Four brush boxes of a speed-measuring generator need a common carrier. Neighbouring boxes have opposite polarity, up to 60 V. On test the brushes are turned round the shaft until the signal is equal both ways, then locked.

Measured from the shaft axis:

- The carrier lies on the end of a steel ring, 58 mm inside and 72 outside. Two M3 screws pass through it at radius 32.5, at 90° and 270°, with 7 mm washers.
- Boxes stand at 45°, 135°, 225° and 315°. In each box's own axes (x outward) it has two 2 mm rivets at (19.2, -6.2) and (24, -6.2), and a press nut with a 4.2 mm shank, 0.9 mm long, at (22, 6.5).
- Adjustment: 5° each way.
- The commutator inside is 28 mm across.
- Leads pass outside at radius 38.
- Brush springs push with 0.6 N.

One per motor, 2,500 a year.

The carrier is itself the insulation between the boxes, so it is a flat ring of phenolic laminate. At 2 mm it is stiff enough for 0.6 N springs and thicker than the press nut's 0.9 mm shank.

The bore of 34 mm clears the commutator by 3 mm all round. The outside is 74 mm, which covers the steel ring's end and stays 1 mm inside the leads.

Two curved slots, 3.4 mm wide at radius 32.5, span 5° to each side of the screws. Loosen two screws, turn the ring to neutral and tighten: the boxes move together. The 7 mm washers bridge the slots.

The slots alone don't centre the ring. Both run the same way, so with the screws loose it could slide 32.5 x sin 5° = 2.8 mm sideways. A slide of 1 mm already moves each brush 0.7 mm round the commutator, or 3°, two one way and two the other, and the 90° spacing is lost. So four pads on the underside, 57.8 mm across and 1 mm high, turn in the steel ring's 58 mm bore. With 0.1 mm of play at each pad the ring slides 0.13 mm at most, toward a gap between two pads, and that moves a brush 0.13 / 14 rad = 0.5°. The ring is cut from 3 mm sheet, milled down to 2 mm all round the pads. They stand between the boxes, so the rivets and press nuts still sit in 2 mm.

Each box has two 2.1 mm rivet holes and one 4.2 mm hole for its nut. The innermost rivet holes keep 2.1 mm of laminate to the bore. A router drills and mills all of it from sheet in one setting, with the underside up. A laser would char the edges, and char conducts.

The model, in CadQuery:

```python
"""Tacho brush ring."""

import math

import cadquery as cq

CLEAR = {2.5: 2.9, 3: 3.4, 4: 4.5, 5: 5.5}  # ISO 273, medium
DIAGONALS = (45, 135, 225, 315)
TACHO_SCREW_R, TACHO_RING_SET = 32.5, 5  # the brush ring turns so many degrees each way, to be set on neutral
TACHO_RING = (34, 74, 2)
TACHO_PADS, TACHO_PAD_ARC = (57.8, 4, 1), 8  # diameter over the pads, width and height, and degrees each way; they centre the ring in the steel ring's bore
BOX_RIVETS = [(19.2, -6.2), (24, -6.2)]
RIVET_HOLE = 2.1
CLIP_SCREW, CLIP_NUT = (22, 6.5), (4.2, 0.9, 6.3, 1.5)  # one screw frees the clip behind each brush; shank and body of its press nut


def turned(angle):
    """The XY plane, turned about the ring's axis."""
    return cq.Workplane("XY").transformed(rotate=(0, 0, angle))


def arc_slot(middle, radius, reach, width):
    """Outline of a round-ended slot along an arc, reach degrees each way from middle."""
    c, s = math.cos(math.radians(reach)), math.sin(math.radians(reach))
    inner, outer = radius - width / 2, radius + width / 2
    tip = (radius * c - width / 2 * s, radius * s + width / 2 * c)
    return (
        turned(middle)
        .moveTo(outer * c, -outer * s)
        .threePointArc((outer, 0), (outer * c, outer * s))
        .threePointArc(tip, (inner * c, inner * s))
        .threePointArc((inner, 0), (inner * c, -inner * s))
        .threePointArc((tip[0], -tip[1]), (outer * c, -outer * s))
        .close()
    )


brush_ring = cq.Workplane("XY").circle(TACHO_RING[1] / 2).circle(TACHO_RING[0] / 2).extrude(TACHO_RING[2])

for middle in (90, 270):
    brush_ring = brush_ring.cut(arc_slot(middle, TACHO_SCREW_R, TACHO_RING_SET, CLEAR[3]).extrude(TACHO_RING[2]))

for angle in DIAGONALS:
    rivets = turned(angle).pushPoints(BOX_RIVETS).circle(RIVET_HOLE / 2).extrude(TACHO_RING[2])
    nut = turned(angle).center(*CLIP_SCREW).circle(CLIP_NUT[0] / 2).extrude(TACHO_RING[2])
    brush_ring = brush_ring.cut(rivets).cut(nut)

for middle in (0, 90, 180, 270):  # between the boxes, clear of rivets and nuts
    pad = arc_slot(middle, (TACHO_PADS[0] - TACHO_PADS[1]) / 2, TACHO_PAD_ARC, TACHO_PADS[1]).extrude(-TACHO_PADS[2])
    brush_ring = brush_ring.union(pad)

result = brush_ring
```
